Grip on wet grass is the whole job of this part. It is the tread of a robotic mower's left drive wheel, and the mower must climb 20° at up to 9 kg, which asks about 21 N of push from each wheel.

It goes onto a moulded polypropylene rim 41 mm wide, whose radius is 88.6 in the middle and 88.3 at both edges. It must never creep round or come off. The axle is 98 mm above the ground, so that is the tread's outside radius. The wheel arch leaves room up to a radius of 108.

The wheel turns at 34 rpm both ways, on lawn and over paving edges, all season in sun and rain. 40,000 a year.

TPE moulded straight over the polypropylene rim bonds to it, so nothing can creep and nobody has to stretch a tyre on.

A band about 2.4 mm thick covers the rim out to 91 mm radius. From it stand paddles 7 mm high, which reach into the grass where a smooth tyre would slide on the blades. Each is about 6 mm thick where it leaves the band and 2.6 at the tip.

There are 24 in each of two rows, so neighbours stand 23 mm apart at the tips and leave wide gaps for clippings to fall out. The rows are staggered by half a pitch, which brings a new paddle down every 13 mm and smooths the roll on paving.

Band and paddles are largest in the middle plane and taper toward both sides, so the mould parts there. The paddles end 1 mm short of the edges. Their tips are offset 0.6 mm to one hand.

The part in CadQuery (millimetres):

```python
"""Left tread."""

import math
import cadquery as cq

DRAFT = 0.7
WHEEL_R = 98
WHEEL_W = 41
TREAD_R = 91
WHEEL_RIM_R = 88.6
LUGS = 24


def slope(degrees):
    return math.tan(math.radians(degrees))


def inset(corners, distance):
    """A counterclockwise polygon, shrunk all round with sharp corners."""
    spots = [cq.Vector(*c) for c in corners]
    up = cq.Vector(0, 0, 1)
    points = []
    for a, p, b in zip(spots[-1:] + spots, spots, spots[1:] + spots[:1]):
        n1 = (p - a).normalized().cross(up)
        n2 = (b - p).normalized().cross(up)
        points.append(p - (n1 + n2) * (distance / (1 + n1.dot(n2))))
    return points


def circled(body, count, start=0):
    return [body.val().rotate((0, 0, 0), (0, 0, 1), start + 360 * k / count) for k in range(count)]


hand = 1

half = WHEEL_W / 2
tyre = (
    cq.Workplane("XZ")
    .polyline([
        (WHEEL_RIM_R - 0.3, half),
        (TREAD_R - 0.9, half),
        (TREAD_R - 0.3, half - 0.6),
        (TREAD_R, 0),
        (TREAD_R - 0.3, -half),
        (WHEEL_RIM_R - 0.3, -half),
        (WHEEL_RIM_R, 0),
    ])
    .close()
    .revolve(360, (0, 0), (0, 1))
)

lug = [
    (TREAD_R - 1.5, -4),
    (TREAD_R + 1, -2.3),
    (WHEEL_R, hand * 0.6 - 1.3),
    (WHEEL_R, hand * 0.6 + 1.3),
    (TREAD_R + 1, 2.3),
    (TREAD_R - 1.5, 4),
]
upper = (
    cq.Workplane("XY")
    .polyline(lug)
    .close()
    .workplane(offset=half - 1)
    .polyline(inset(lug, (half - 1) * slope(DRAFT)))
    .close()
    .loft(ruled=True)
)
lower = upper.mirror("XY")
lugs = circled(upper, LUGS, 2 * hand) + circled(lower, LUGS, 2 * hand + 180 / LUGS)

result = tyre.union(cq.Workplane("XY").newObject(lugs))
```
